A coil spring presses each drive wheel of a greenhouse vehicle down. This part holds the spring's upper end under a 5 mm steel roof, takes the bolt that winds up the spring, and stops the suspension at the top. It sits in wheel spray. 60 a year.

All heights are below the roof's underside, on the spring's axis.
- Spring: 56 outside, 40 inside, 220 long when free, 28 N/mm. It must press with 1,540 N at mid travel, when the shelf under it is at 171.
- Upper end of travel: the shelf is at 145.3 and tilted 10.3°. There the spring gives 2,260 N and the stop takes a further 1,100 N.
- Bolt: M12 × 110, from below, with a locking patch just behind its tip. With the spring still free, the tip reaches up to about 137. When set, it is at 102.7.

The three jobs share one axis, so one turned piece does them all. S235 bar welds to the roof without trouble. Bare, it would rust in the spray, so it is painted together with the roof, with the thread plugged to keep the paint out.

For 1,540 N the spring must be 55 mm shorter than free, or 165 mm. The shelf is 171 mm down, so the head is 6 mm thick. It is 58 mm across, and a 39 mm spigot, 10 mm long, centres the coil.

A 28 mm sleeve runs down inside the spring, with 6 mm of air all round at mid travel. At the upper end the shelf has carried the spring's foot 5.6 mm toward the swing arm's pivot, and its tilt takes up the rest: the lowest coils rub on the sleeve, which needs grease there. The sleeve's end is the stop. The tilted shelf touches the sleeve's edge first, 14 × tan 10.3° = 2.5 mm above the axis value, so the sleeve ends 142.7 mm below the roof.

The M12 thread fills the sleeve's last 36 mm. The bolt catches about 5 mm of it, three turns, while the spring is still free. Once set, its tip stands 4 mm above the thread, with the patch behind it gripping. Above the thread the bore opens to 16 mm, which shortens the tapping.

The model, in FreeCAD:

```python
"""Spring seat."""

import math

import FreeCAD as App
import Part
from FreeCAD import Vector

FLOOR_Z, FLOOR_T = 120, 6
FLOOR_TOP = FLOOR_Z + FLOOR_T
WHEEL_X = -15
SWING_ARM = dict(length=280)  # the pivot lies behind the wheel
SWING = 10.3  # degrees each way: 50 at the wheel, where the foot and the crest of a 10 degree ramp take 48
SHELF = dict(top=108)  # halfway along the swing arm
SPRING = dict(wire=8, outer=56, fitted=165)  # 28 N/mm; the wheel presses with 840 N, and with 490 N at full droop
SEAT = dict(head=6, spigot=10, sleeve=28, bore=16, thread=36)  # welded under the housing's roof; its thread reaches up over the locking patch at the guide bolt's tip
BLOCK = dict(height=36.5)  # UCPA205
LEAD_IN = 0.5


def chamfered(points):
    """The corners of a closed outline; a third number breaks that corner by so much."""
    out = []
    for before, p, after in zip(points[-1:] + points[:-1], points, points[1:] + points[:1]):
        if len(p) == 2:
            out.append(p)
        else:
            out += [tuple(u + (v - u) * p[2] / math.dist(p[:2], q[:2]) for u, v in zip(p[:2], q)) for q in (before, after)]
    return out


def turned(points):
    """Revolves a half section, given as (radius, z), about the z axis."""
    corners = [Vector(r, 0, z) for r, z in chamfered(points)]
    face = Part.Face(Part.makePolygon(corners + corners[:1]))
    return face.revolve(Vector(0, 0, 0), Vector(0, 0, 1), 360)


AXLE_Z = FLOOR_TOP - BLOCK["height"]  # rail axles and the swing arms' pivots
PIVOT_X = WHEEL_X + SWING_ARM["length"]
SPRING_X = PIVOT_X - SWING_ARM["length"] / 2


def shelf_height(face, x, swing):
    """Where a face of the spring shelf, at that height as drawn, passes x when the arm has swung so far."""
    return AXLE_Z + (face - AXLE_Z + (PIVOT_X - x) * math.sin(math.radians(swing))) / math.cos(math.radians(swing))


BUMP_Z = math.ceil(10 * shelf_height(SHELF["top"], SPRING_X - SEAT["sleeve"] / 2, SWING)) / 10  # the end of the spring seat's sleeve
SEAT_END, SEAT_SPIGOT = BUMP_Z - SHELF["top"] - SPRING["fitted"], SPRING["outer"] - 2 * SPRING["wire"] - 1
SEAT_SECTION = [
    (6, SEAT_END),
    (SEAT["sleeve"] / 2, SEAT_END),
    (SEAT["sleeve"] / 2, -SEAT["spigot"]),
    (SEAT_SPIGOT / 2, -SEAT["spigot"], 1),
    (SEAT_SPIGOT / 2, 0),
    (SPRING["outer"] / 2 + 1, 0, LEAD_IN),
    (SPRING["outer"] / 2 + 1, SEAT["head"], LEAD_IN),
    (SEAT["bore"] / 2, SEAT["head"]),
    (SEAT["bore"] / 2, SEAT_END + SEAT["thread"]),
    (6, SEAT_END + SEAT["thread"]),
]


def make_spring_seat():
    """Its sleeve guides the spring, takes the guide bolt, and is the bump stop.

    z = 0 is the face that the spring bears on, 6 below the roof's underside, and z points up. AXLE_Z, SHELF["top"] and BUMP_Z are heights above the ground.
    """
    return turned(SEAT_SECTION)


result = make_spring_seat()
Part.show(result)
```
